At the tail of a quadcopter's body, a cross wall must tie floor to deck and support a lead guide. Take the centre line at mid-height as datum, x across. The floor's face is at -10 and the deck's at +10; the side walls' inner faces are at x ±26.5. The guide's tongue, 39 mm wide and 3.5 mm thick, lies directly under the deck. M3 screws pass from deck to floor at x ±16.5, and 2.2 mm thread-forming screws enter 7.9 mm from above and from below at x 0. The floor is 1.6 mm thick and has slots 5.2 mm wide from x ±3.65 to ±8.75. Two 3.4 mm battery leads lie on the floor at x -10.75 and -22.25, and 1.1 mm aerial leads cross at x ±7, about 3 mm above mid-height. When the body's corner screws at x ±29 are tightened, deck and floor draw together there, and the wall must not stop them. A pull of 50 N on the battery leads reaches it through the guide. Quantity: 2,000 a year.

The wall is a flat outline with many notches, so I rout it from 5 mm acetal sheet and drill it from the upper edge. That thickness leaves 0.9 mm beside each 3.2 mm screw hole.

It is 52 mm wide, 0.5 mm clear of each side wall. The top is recessed to 6.5 mm above the datum, where the guide's tongue sits and fills the height to the deck. The ears beside it stop 1.2 mm below the deck, and the lower corners are cut away 6 mm wide and 5 mm high. Deck and floor can therefore close at the corners.

The outer battery lead passes through one of those cut corners and the inner one through a 4.5 mm notch, so a leg with the M3 screw stands between them. Notches 3 mm wide take the aerial leads. One 1.7 mm hole runs right through the middle. It is 16.5 mm long, and the two screws use 15.8 mm of it. Two tabs locate the wall in the floor.

The model, in CadQuery:

```python
"""Tail panel. Lies flat: x across the craft, y up. It straddles the battery leads, the aerial leads lie in its upper notches, and the lead guide lies between its ears"""

import cadquery as cq

SIDES = (-1, 1)
M3_HOLE = 3.2
MOUTH = 0.3  # lead-in of a screw's hole or a tab's tip
PILOT_D = 1.7
PANEL_X = 29
TAIL_X = 16.5
PANEL_H = 20
PANEL_T = 5
CUTTER_R = 1.1  # inside corners of the panels
TAIL_PLAY = 0.5  # to each side panel
TAIL_W = 2 * (PANEL_X - TAIL_PLAY) - PANEL_T
TAIL_RELIEF = (6, 1.2)  # width of the lower cut corners, and the ears' drop below the deck, so that deck and floor can draw together at the corner screws
LEAD_NOTCH_X, LEAD_NOTCH, AERIAL_NOTCH = 10.75, (4.5, 5), (3, 6.5)  # ways for the battery and aerial leads through the tail panel
TAB_H = 1.5
TAIL_TAB = (LEAD_NOTCH_X - LEAD_NOTCH[0] / 2, 3.5)
AERIAL_X = 7
TONGUE_W = 39
TONGUE_T = 3.5
GUIDE_PLAY = 0.1


def both(points):
    """The points and their twins across the centre line."""
    return sorted({(s * x, y) for x, y in points for s in SIDES})


def corners(part, points):
    """The edge through a flat piece's thickness at each point."""
    return part.newObject(
        [part.edges(cq.selectors.NearestToPointSelector((x, y, PANEL_T / 2))).val() for x, y in points]
    )


TAIL_SEAT = PANEL_H / 2 - TONGUE_T
SEAT_W = TONGUE_W + 2 * (GUIDE_PLAY + CUTTER_R)

panel = (
    cq.Workplane("XY")
    .moveTo(0, -TAIL_RELIEF[1] / 2)
    .rect(TAIL_W, PANEL_H - TAIL_RELIEF[1])
    .extrude(PANEL_T)
    .moveTo(0, PANEL_H / 2)
    .rect(SEAT_W, 2 * TONGUE_T)
    .cutThruAll()
    .pushPoints(both([(TAIL_W / 2, -PANEL_H / 2)]))
    .rect(2 * TAIL_RELIEF[0], 2 * LEAD_NOTCH[1])
    .cutThruAll()
    .pushPoints(both([(AERIAL_X, TAIL_SEAT)]))
    .slot2D(2 * AERIAL_NOTCH[1], AERIAL_NOTCH[0], 90)
    .cutThruAll()
    .pushPoints(both([(LEAD_NOTCH_X, -PANEL_H / 2)]))
    .slot2D(2 * LEAD_NOTCH[1], LEAD_NOTCH[0], 90)
    .cutThruAll()
)

# a pair of tabs under the lower edge, their tips chamfered
panel = (
    panel.pushPoints(both([(TAIL_TAB[0] - TAIL_TAB[1] / 2, -PANEL_H / 2)]))
    .rect(TAIL_TAB[1], 2 * TAB_H)
    .extrude(PANEL_T)
    .edges("|Z")
    .edges("<Y")
    .chamfer(MOUTH)
)

panel = corners(
    panel, both([(TAIL_W / 2 - TAIL_RELIEF[0], LEAD_NOTCH[1] - PANEL_H / 2)])
).fillet(LEAD_NOTCH[0] / 2)
panel = corners(
    panel, both([(SEAT_W / 2, TAIL_SEAT), (TAIL_TAB[0] - TAIL_TAB[1], -PANEL_H / 2)])
).fillet(CUTTER_R)

seat = cq.Workplane(cq.Plane(origin=(0, TAIL_SEAT, PANEL_T / 2), xDir=(1, 0, 0), normal=(0, 1, 0)))
result = (
    panel.copyWorkplane(seat)
    .pushPoints([(-TAIL_X, 0), (TAIL_X, 0)])
    .cskHole(M3_HOLE, M3_HOLE + 2 * MOUTH, 90)
    .pushPoints([(0, 0)])
    .hole(PILOT_D)
)
```
